Design the piece that closes the rear of a servo motor, fixes the shaft's rear bearing and carries an optical encoder. Zero is its seat on the motor body; rearward is positive.

- Body: 66.5 H6 bore; M4 threads at radius 37.5 mm, at 28° and every 90° on.
- A gland's 16 mm thread reaches in to 32 mm from the axis, at 90°, centred at −12 mm.
- Bearing: 32 mm outside, −10 to 0 mm. A plate with M3 threads at radius 20 mm, at 45° and every 90° on, clamps its ring from the front and is screwed from behind. The ring sits 1 mm deep in a recess in the plate.
- Circlip behind the bearing: turns with the shaft, 19 mm across, and reaches back to 1.1 mm.
- Shaft seal: 10 × 18 × 4 mm.
- Encoder holder: seat at 6.5 mm, 24 H6 bore, two M3 screws at radius 22.3 mm, 0° and 180°.
- Cover: inside radius 28.2 mm, gasket face at 4 mm, M3 screws at radius 29.5 mm, at 45° and every 90° on. At each screw a rib of the cover reaches in to 26.6 mm from the axis, and the gasket's eye to 24.7 mm.
- Loads: 54 N radial, 180 N rearward.
- 6,000 a year, in oil mist.

Five round neighbours sit on one axis here, so I die-cast the bracket in A380 and turn its seats. Spigot, bearing and seal seats are cut in one chucking.

The plate is 4 mm thick and round, with four small ears for the M4 screws. The bearing's ring stops on a shoulder at zero, which takes the rearward thrust directly. The hub ends at −8.6 mm, so the ring stands 1.4 mm proud and the clamping plate can press on it.

Four spokes run out at 45°. They carry both the plate's screws and the cover's blind threads, with pockets cored between them. The plate's screw heads are sunk below the encoder's seat.

The gland's thread would hit the 6 mm spigot. A scallop of radius 8.5 mm clears it by 0.5 mm and stops 0.9 mm short of the O-ring groove. Spot faces 10 mm wide notch the cover's pilot, to let the gasket pass inside the screws.

CAD program (CadQuery, mm):

```python
"""Rear bracket."""

from math import acos, asin, atan2, cos, degrees, hypot, radians, sin, tan
import cadquery as cq

STOCK = 0.5  # left on a casting's machined faces
CORE_DRAFT = 3
LEAD_IN = 0.5
CLEAR = {3: 3.4, 4: 4.5}  # clearance holes by thread
PITCH = {3: 0.5, 4: 0.7, 5: 0.8, 16: 1.5}
SPIGOT_PLAY = 0.03
SPIGOT_L = 6
GROOVE_FROM, GROOVE_W, GROOVE_DEPTH = 1.2, 1.4, 0.75  # O-ring groove, from the spigot's root
FRAME_X = 11
SCREW_R = 37.5
SCREW_ANGLE = 28
FRAME_L, BODY_R = 114, 36.5
MOUTH_BORE = 66.5
POWER_GLAND_X = 113
REAR_X = FRAME_X + FRAME_L
BRACKET_T, EAR_R = 4, 4.5
SEAT_R, SEAT_Z = 28, 6.5  # pilot of the cover, and seat of the encoder
HOLDER_PILOT_D, HOLDER_PILOT_H, HOLDER_PLAY = 24, 3, 0.02
REAR_POCKET_R, REAR_HUB_R, REAR_WEB_Z = 30, 19.5, 1.5
SPOKE_W, BOSS_R = 6.5, 3  # four spokes carry the screws of cover and bearing plate
CLIP_ROOM_R, CLIP_ROOM_Z = 12, 3  # behind the bearing
COVER_TAP, COVER_DRILL = 7.6, 8.5  # the cover's screws end in blind holes
SCALLOP_PLAY, SCALLOP_DEPTH = 0.5, 10  # in the spigot's end, round the power gland's thread
LUG_CIRCLE_R = 29.5
LUG_ANGLE = 45
GLAND_THREAD = 16
REAR_BEARING = (12, 32, 10)  # 6201, fixed
REAR_SEAL, REAR_SEAL_Z = (10, 18, 4), 4
RETAINER_RECESS = 1
RETAINER_SCREW_R = 20
RETAINER_HEAD_D = 6.5
RETAINER_HEAD_Z = 3.2
RETAINER_NIP = 0.4  # the plate stays clear of the hub, even on the narrowest ring
CLAMP_R = 22.3


def lean(height, angle):
    """How far a drafted wall moves over its height."""
    return height * tan(radians(angle))


def polar(r, angle):
    return r * cos(radians(angle)), r * sin(radians(angle))


def turned(points):
    """A half section through (r, z), revolved about Z."""
    return cq.Workplane("XZ").polyline(points).close().revolve(360, (0, 0, 0), (0, 1, 0))


def lobed_disc(z, disc_r, circle_r, lobe_r, corner_r, angle):
    """The outline of a disc with four round lobes, with the corners between them rounded."""
    reach = disc_r + corner_r
    swing = acos((circle_r**2 + reach**2 - (lobe_r + corner_r) ** 2) / (2 * circle_r * reach))
    # where a rounded corner runs into its lobe
    share = lobe_r / (lobe_r + corner_r)
    u = circle_r + (reach * cos(swing) - circle_r) * share
    v = reach * sin(swing) * share
    touch_r, touch = hypot(u, v), degrees(atan2(v, u))
    swing = degrees(swing)

    profile = cq.Workplane("XY", origin=(0, 0, z)).moveTo(*polar(touch_r, angle - touch))
    for a in (angle + 90 * k for k in range(4)):
        profile = (
            profile.threePointArc(polar(circle_r + lobe_r, a), polar(touch_r, a + touch))
            .tangentArcPoint(polar(disc_r, a + swing), relative=False)
            .threePointArc(polar(disc_r, a + 45), polar(disc_r, a + 90 - swing))
            .tangentArcPoint(polar(touch_r, a + 90 - touch), relative=False)
        )
    return profile.close()


def tapped_hole(d, thread_depth, drill_depth):
    """A blind tapped hole that runs down from z = 0."""
    core = (d - PITCH[d]) / 2
    return turned([(0, 0), (d / 2, 0), (d / 2, -thread_depth), (core, -thread_depth), (core, -drill_depth), (0, -drill_depth - lean(core, 20))])


REAR_TOP_Z, REAR_HUB_Z = SEAT_Z + HOLDER_PILOT_H, RETAINER_RECESS + RETAINER_NIP - REAR_BEARING[2]
REAR_BORE = [(REAR_SEAL[0] / 2 + 1.5, REAR_TOP_Z), (REAR_SEAL[0] / 2 + 1.5, REAR_SEAL_Z + REAR_SEAL[2]), (REAR_SEAL[1] / 2, REAR_SEAL_Z + REAR_SEAL[2]),
             (REAR_SEAL[1] / 2, CLIP_ROOM_Z + LEAD_IN), (REAR_SEAL[1] / 2 + LEAD_IN, CLIP_ROOM_Z), (CLIP_ROOM_R, CLIP_ROOM_Z), (CLIP_ROOM_R, 0),
             (REAR_BEARING[1] / 2, 0), (REAR_BEARING[1] / 2, REAR_HUB_Z + LEAD_IN), (REAR_BEARING[1] / 2 + LEAD_IN, REAR_HUB_Z)]
EYE_SEAT_D = 10

# the plate's drafted outline starts below the seating face, by the stock
inset = lean(STOCK, 2)
plate = lobed_disc(0, BODY_R - inset, SCREW_R, EAR_R - inset, 3 + inset, SCREW_ANGLE).extrude(BRACKET_T, taper=2)

# the cover's pilot, the holder's pilot and the spigot
pilot_r = (HOLDER_PILOT_D - HOLDER_PLAY) / 2
spigot_r = (MOUTH_BORE - SPIGOT_PLAY) / 2
core = turned([
    (0, REAR_TOP_Z), (pilot_r - LEAD_IN, REAR_TOP_Z), (pilot_r, REAR_TOP_Z - LEAD_IN), (pilot_r, SEAT_Z),
    (SEAT_R - LEAD_IN, SEAT_Z), (SEAT_R, SEAT_Z - LEAD_IN), (SEAT_R, 0),
    (spigot_r, 0), (spigot_r, -GROOVE_FROM), (spigot_r - GROOVE_DEPTH, -GROOVE_FROM),
    (spigot_r - GROOVE_DEPTH, -GROOVE_FROM - GROOVE_W), (spigot_r, -GROOVE_FROM - GROOVE_W),
    (spigot_r, -SPIGOT_L + LEAD_IN), (spigot_r - LEAD_IN, -SPIGOT_L), (0, -SPIGOT_L),
])

# the bearing hub
hub = lobed_disc(-SPIGOT_L, REAR_HUB_R, RETAINER_SCREW_R, BOSS_R, 1, LUG_ANGLE).extrude(REAR_HUB_Z + SPIGOT_L, taper=CORE_DRAFT)
bracket = plate.union(core).union(hub)

# pockets between the spokes
r_in, r_out = REAR_HUB_R + 0.3, REAR_POCKET_R
a_in, a_out = (LUG_ANGLE - degrees(asin(SPOKE_W / 2 / r)) for r in (r_in, r_out))
pocket_sketch = (
    cq.Sketch()
    .segment(polar(r_in, -a_in), polar(r_out, -a_out))
    .arc(polar(r_out, -a_out), (r_out, 0), polar(r_out, a_out))
    .segment(polar(r_out, a_out), polar(r_in, a_in))
    .arc(polar(r_in, a_in), (r_in, 0), polar(r_in, -a_in))
    .assemble()
    .vertices()
    .fillet(1.4)
)
pocket = (
    cq.Workplane("XY", origin=(0, 0, -SPIGOT_L))
    .placeSketch(pocket_sketch)
    .extrude(REAR_WEB_Z + SPIGOT_L, taper=CORE_DRAFT)
    .faces(">Z")
    .edges()
    .fillet(0.8)
)
for k in range(4):
    bracket = bracket.cut(pocket.rotate((0, 0, 0), (0, 0, 1), 90 * k))

# a scallop in the spigot's end clears the power gland's thread
scallop = (
    cq.Workplane("XZ", origin=(0, BODY_R, POWER_GLAND_X - REAR_X))
    .circle(GLAND_THREAD / 2 + SCALLOP_PLAY)
    .extrude(SCALLOP_DEPTH)
)
bracket = bracket.cut(scallop)

# bores of the bearing and the seal
bracket = bracket.cut(turned([(0, REAR_TOP_Z), *REAR_BORE, (0, REAR_HUB_Z)]))

seat = cq.Workplane("XY", origin=(0, 0, SEAT_Z))
bracket = bracket.copyWorkplane(seat).polarArray(SCREW_R, SCREW_ANGLE, 360, 4).hole(CLEAR[4])
# spot faces notch the pilot for the cover's ribs and the gasket's eyes
bracket = bracket.copyWorkplane(seat).polarArray(LUG_CIRCLE_R, LUG_ANGLE, 360, 4).hole(EYE_SEAT_D, SEAT_Z - BRACKET_T)
cover_hole = tapped_hole(3, COVER_TAP, COVER_DRILL).val()
bracket = (
    bracket.copyWorkplane(cq.Workplane("XY", origin=(0, 0, BRACKET_T)))
    .polarArray(LUG_CIRCLE_R, LUG_ANGLE, 360, 4)
    .cutEach(lambda loc: cover_hole.moved(loc), True)
)
bracket = bracket.copyWorkplane(seat).polarArray(CLAMP_R, 0, 360, 2).hole(3)
bracket = (
    bracket.copyWorkplane(seat)
    .polarArray(RETAINER_SCREW_R, LUG_ANGLE, 360, 4)
    .cboreHole(CLEAR[3], RETAINER_HEAD_D, SEAT_Z - RETAINER_HEAD_Z)
)

result = bracket
```
